- Tells an inductive switch that a sliding print unit is home.
- Datum: the centre of the switch's 11 mm sensing spot, with the unit at home.
- The unit's 6 mm aluminium slide plate passes 3 mm in front of the spot. The switch senses steel at up to 5 mm, and aluminium at about 2 mm.
- The slide plate ends 6.8 mm to the right of the datum and runs on far to the left and 83 mm upward.
- The unit moves 100 mm to the left; the signal must drop early in that stroke.
- A fixed housing's roof crosses 15 mm above the datum. Its slot leaves 3 mm behind the slide plate.
- Screws can be reached only above that roof.
- Load: none. 300 a year.

The switch cannot see aluminium 3 mm away, so the slide plate needs a piece of steel in front of the spot. Sheet of 1.5 mm DC01 halves the gap to 1.5 mm, well inside the range.

The flag is 15 mm wide, from 9 mm left to 6 mm right of the datum. It covers the whole spot at home, stays within the slide plate's edge, and has left the spot after 11.5 mm of travel.

Its height of 61 mm comes from the roof. The slot has 3 mm behind the slide plate: the flag passes with 1.5 mm to spare, but an M3 button head, 1.65 mm high, on top of it would not. Both screws therefore sit above, 34 and 46 mm over the datum, where a key reaches them. Two screws also keep it from turning.

It is laser-cut, tumbled and zinc plated.

CAD program (FreeCAD, mm):

```python
"""Home flag, drawn where it stands in the machine with the unit at home: x runs to the right, y to the rear, z up.

The brief's datum, the centre of the sensing spot, lies at x = 75, y = -68, z = 326.
"""

import FreeCAD as App
import Part
from FreeCAD import Vector

PANEL_T = 1.5
CLEAR = {3: 3.4, 4: 4.5, 5: 5.5, 6: 6.6, 8: 9}
CARRIAGE_BACK = -50
CARRIAGE_T = 8
CARRIAGE_FACE = CARRIAGE_BACK - CARRIAGE_T
FEED_BLOCK = (45.5, 13, 27)
FLAG_X = (66, 81)
FLAG_Z = (317, 378)
SLIDE_BACK = CARRIAGE_FACE - FEED_BLOCK[1]


def mid(span):
    return sum(span) / 2


FLAG_SCREWS = [Vector(mid(FLAG_X), SLIDE_BACK + PANEL_T, FLAG_Z[1] - down) for down in (6, 18)]

flag = Part.makeBox(
    FLAG_X[1] - FLAG_X[0], PANEL_T, FLAG_Z[1] - FLAG_Z[0], Vector(FLAG_X[0], SLIDE_BACK, FLAG_Z[0])
)
corners = [e for e in flag.Edges if abs(e.Length - PANEL_T) < 1e-6]
flag = flag.makeFillet(2, corners)

for place in FLAG_SCREWS:
    flag = flag.cut(Part.makeCylinder(CLEAR[3] / 2, PANEL_T, place, Vector(0, -1, 0)))

result = flag
Part.show(result)
```
